- Leads a servo's cable out through the end wall, seals it against dust, and supports the free end of the circuit board.
- Datum: outer face of the wall on the cable's centre line, x outward, z up, in mm.
- Cable: flat, three wires of Ø1.4 side by side.
- Wall: up to 1.7 thick, with an opening 5.6 wide and 2.6 high. It is split at z 0.1, so the two halves close onto the part.
- Room behind the wall: 8.4 wide, 5.2 high, 3.1 long.
- Board: a tongue 6 wide and 1 thick, its top at z −0.7, which ends at x −2.75. The cable is soldered and glued to the board.
- Outside, at most 6 may stand out.
- Owners tug and bend the cable; the tug must reach the wall. Grease and warmth.
- 50,000 a year.

The part has to seal, grip and bend, so it is rubber, and NBR because of the grease. It is pressed over a flat core pin that forms both the cable's way and the board's pocket.

The neck is 5.9 × 2.9 mm, 0.3 mm over the opening each way. Above and below the cable, 1.5 mm of rubber in all is squeezed to 1.2 mm when the wall closes, a fifth, which seals and grips.

Inside, a block of 8.2 × 5.2 mm is much larger than the opening and can't be pulled through it. Its pocket is 0.2 mm tight on the tongue both ways and holds the board's end without a screw.

That stops the part, but not yet the cable. Rubber of about 4 MPa, squeezed by a fifth, presses with 0.8 MPa on 4.2 × 1.7 mm of cable above and below, or 6 N a side. At a friction of 0.5 the cable slips at about 6 N, and sooner with grease, so an owner's tug would pass through the glue to the board. The tongue then pushes on the block, but the rubber yields and the board's solder joints to the motor don't, so they would take the tug and not the wall. The cable must therefore be glued into the neck and the outer 1 mm of the block, clear of the tongue, with 1 mm of slack between the block and the glue on the board. Then a tug ends at the wall.

Outside, a 0.9 mm flange covers the opening's edges. A 3.2 mm nose supports the cable where it bends. It tapers by 8°, which still leaves 0.6 mm of rubber at the tip. The whole stands out 4.1 mm.

The part in OpenSCAD (millimetres):

```openscad
/* Grommet. Its origin lies on the case's end face, and the lead runs along x. It carries the board's free end, and once the lead is glued into it, hands a pull on the lead to the case. */

$fn = 96;
eps = 0.01;

LENGTH = 40.5;
SKIRT = 1.7;
Z_MOTOR = 22.7;
FOOT_BLEND = 0.4;
MOTOR_L = 18;
BOARD_L = 31;
BOARD_T = 1;
TONGUE_L = 2;
TONGUE_W = 6;
Z_BOARD = Z_MOTOR - MOTOR_L - BOARD_T;  // it is soldered flat against the motor's brush cap
WIRE_D = 1.4;
Z_LEAD = Z_BOARD + BOARD_T + WIRE_D / 2;
// the closed case squeezes the grommet onto the lead
NOTCH_W = 5.6;
NOTCH_H = 2.6;
NECK_SQUEEZE = 0.3;
FLANGE_W = 7.4;
FLANGE_H = 4.4;
FLANGE_T = 0.9;
FLANGE_R = 0.6;
// the grommet's inner end, which holds the board's tongue
GRIP_L = 2.5;
GRIP_W = 8.2;
GRIP_H = 5.2;
GRIP_R = 0.6;
GRIP_SQUEEZE = 0.2;
// the tip keeps a wall that fills
NOSE_L = 3.2;
NOSE_W = 6.3;
NOSE_H = 3.5;
NOSE_R = 1.4;
NOSE_TAPER = 8;

// Hulls a child placed at each corner of a w by h rectangle, r in from its sides.
module rounded(w, h, r) {
    hull()
        for (x = [-1, 1], y = [-1, 1])
            translate([x * (w / 2 - r), y * (h / 2 - r)])
                children();
}

module flange() {
    rounded(FLANGE_W, FLANGE_H, FLANGE_R)
        rotate_extrude()
            polygon(concat(
                [[0, 0], [FLANGE_R, 0]],
                [for (a = [0 : 5 : 90])
                    [a == 90 ? FLANGE_R - FOOT_BLEND : FLANGE_R - FOOT_BLEND + FOOT_BLEND * cos(a),
                     FLANGE_T - FOOT_BLEND + FOOT_BLEND * sin(a)]],
                [[0, FLANGE_T]]
            ));
}

module nose() {
    translate([0, 0, FLANGE_T])
        rounded(NOSE_W, NOSE_H, NOSE_R) {
            cylinder(h = NOSE_L, r1 = NOSE_R, r2 = NOSE_R - NOSE_L * tan(NOSE_TAPER));
            // root sunk into the flange
            translate([0, 0, -eps])
                cylinder(h = eps, r = NOSE_R);
        }
}

// The way for the lead, and under its inner end the pocket that pinches the board's tongue.
module grommet_core() {
    translate([0, 0, -SKIRT - GRIP_L - eps]) {
        linear_extrude(GRIP_L + SKIRT + FLANGE_T + NOSE_L + 2 * eps)
            hull()
                for (x = [-WIRE_D, WIRE_D])
                    translate([x, 0])
                        circle(d = WIRE_D);
        linear_extrude(BOARD_L / 2 + TONGUE_L - (LENGTH / 2 - SKIRT - GRIP_L) + eps) {
            translate([0, Z_BOARD + BOARD_T / 2 - Z_LEAD])
                square([TONGUE_W - GRIP_SQUEEZE, BOARD_T - GRIP_SQUEEZE], center = true);
            translate([0, -WIRE_D / 2])
                square([3 * WIRE_D, WIRE_D], center = true);
        }
    }
}

module grommet() {
    difference() {
        union() {
            flange();
            // neck, sunk into the flange and the grip
            translate([0, 0, -SKIRT - eps])
                linear_extrude(SKIRT + 2 * eps)
                    square([NOTCH_W + NECK_SQUEEZE, NOTCH_H + NECK_SQUEEZE], center = true);
            translate([0, 0, -SKIRT - GRIP_L])
                rounded(GRIP_W, GRIP_H, GRIP_R)
                    cylinder(h = GRIP_L, r = GRIP_R);
            nose();
        }
        grommet_core();
    }
}

rotate([90, 0, 90])
    grommet();
```
